An automatic oiler lubricates a rack drive. This part brings the oil from a steel wall to the pinion's teeth. Origin: the centre of the oil hole on the wall's outlet face; x along the wall, y out of it, z up.

- The hole is 5 mm wide and goes through the 30 mm wall. The first 10 mm from the far side belong to a push-in fitting.
- The pinion's axis is parallel to y at x = 84, z = -20. Its teeth are 64 mm across the tips and lie between y = 6 and 26.
- The rack's tooth tips pass above, at z = 8.
- Oil must fall on the teeth near the mesh. Nothing may touch them.
- Metered drops of oil, no notable pressure; vibration from the drive.
- 30 pieces a year.

A small tube with one bend does this. I choose copper, 4.76 mm outside with a 0.7 mm wall: it bends easily, keeps its shape, and slides into the 5 mm hole with a gap that suits retaining compound. It sits 20 mm deep in the wall, clear of the fitting.

The tube comes straight out and turns along x at y = 16, the middle of the teeth's width. The bend radius is 12 mm, 2.5 times the diameter. It ends at x = 55, still at the hole's height.

There the tube's lower edge is about 4 mm above the tooth tips, so a drop falls on them 29 mm to the side of the mesh, about five teeth away, and the pinion carries the oil in. The nearest distance to the tip circle is about 2 mm, and the rack passes 5.6 mm above the tube.

The model, in FreeCAD:

```python
"""Oil spout. It leaves the guide wall along y, and turns toward the pinion.

Origin: the centre of the tube's inner end, 20 inside the wall from the brief's datum; the axes point the same ways.
"""

import FreeCAD as App
import Part
from FreeCAD import Vector

Y = Vector(0, 1, 0)


class Span:
    """The box that a piece fills in the robot."""

    def __init__(self, x0, x1, y0, y1, z0, z1):
        self.x0, self.x1 = x0, x1
        self.y0, self.y1 = y0, y1
        self.z0, self.z1 = z0, z1

    @property
    def middle(self):
        return Vector(self.x0 + self.x1, self.y0 + self.y1, self.z0 + self.z1) / 2


SHEET = 2  # thickness of the housing's cover
BLOCK_H = 30
SEAT = 1
SHIM = 1  # under the guide blocks below the beam
MODULE = 2
TEETH = 30
PITCH_R = MODULE * TEETH / 2
RACK_W = 24
RACK_BACK = 8
RACK_LINE = RACK_W - RACK_BACK - MODULE  # from the screws to the pitch line
FOOT = Span(-381, -21, -203, 17, 0, 20)
COLUMN = Span(-351, -221, -158, -28, FOOT.z1, 226)
PEDESTAL_PLATE = Span(-362, 0, -228, 55, COLUMN.z1, 239)
BEAM = Span(-1100, 170, -40, 40, 280, 400)
BEAM_Z = BEAM.middle.z
SIDE_SEAT_Y, UNDER_SEAT_Z = BEAM.y0 + SEAT, BEAM.z0 + SEAT
HOUSING_COVER = Span(-352, 0, -230, 57, 237, 405)
FLOOR = Span(-423, -12, HOUSING_COVER.y0 + SHEET, 43, PEDESTAL_PLATE.z1, UNDER_SEAT_Z - BLOCK_H - SHIM)
GUIDE_WALL = Span(FLOOR.x0, FLOOR.x1, -98, SIDE_SEAT_Y - BLOCK_H + SEAT, FLOOR.z1, HOUSING_COVER.z1 - SHEET)
X_DRIVE = Vector(-100, BEAM.y0 - 52, BEAM_Z - RACK_LINE - PITCH_R)  # middle of the gearbox's output face
SPOUT_AT, SPOUT_END = Vector(-184, GUIDE_WALL.y0, 316), Vector(X_DRIVE.x - 29, BEAM.y0 - 12, 316)  # it drips on the pinion's teeth, 29 to the side of the mesh
SPOUT_D, SPOUT_WALL, SPOUT_R, SPOUT_START = 4.76, 0.7, 12, 10  # copper tube 3/16 inch

run = SPOUT_END - SPOUT_AT - Y * SPOUT_START


def bent_rod(radius):
    """A round rod along the spout's path."""
    rise = Y * (run.y - SPOUT_R)
    centre = rise + Vector(SPOUT_R, 0, 0)
    axis = Vector(0, 0, -1)
    start = Part.Face(Part.Wire(Part.makeCircle(radius, Vector(0, 0, 0), Y)))
    bend_start = start.translated(rise)
    bend_end = bend_start.rotated(centre, axis, 90)
    return start.extrude(rise).multiFuse([
        bend_start.revolve(centre, axis, 90),
        bend_end.extrude(Vector(run.x - SPOUT_R, 0, 0)),
    ])


spout = bent_rod(SPOUT_D / 2).cut(bent_rod(SPOUT_D / 2 - SPOUT_WALL)).removeSplitter()

result = spout
Part.show(result)
```
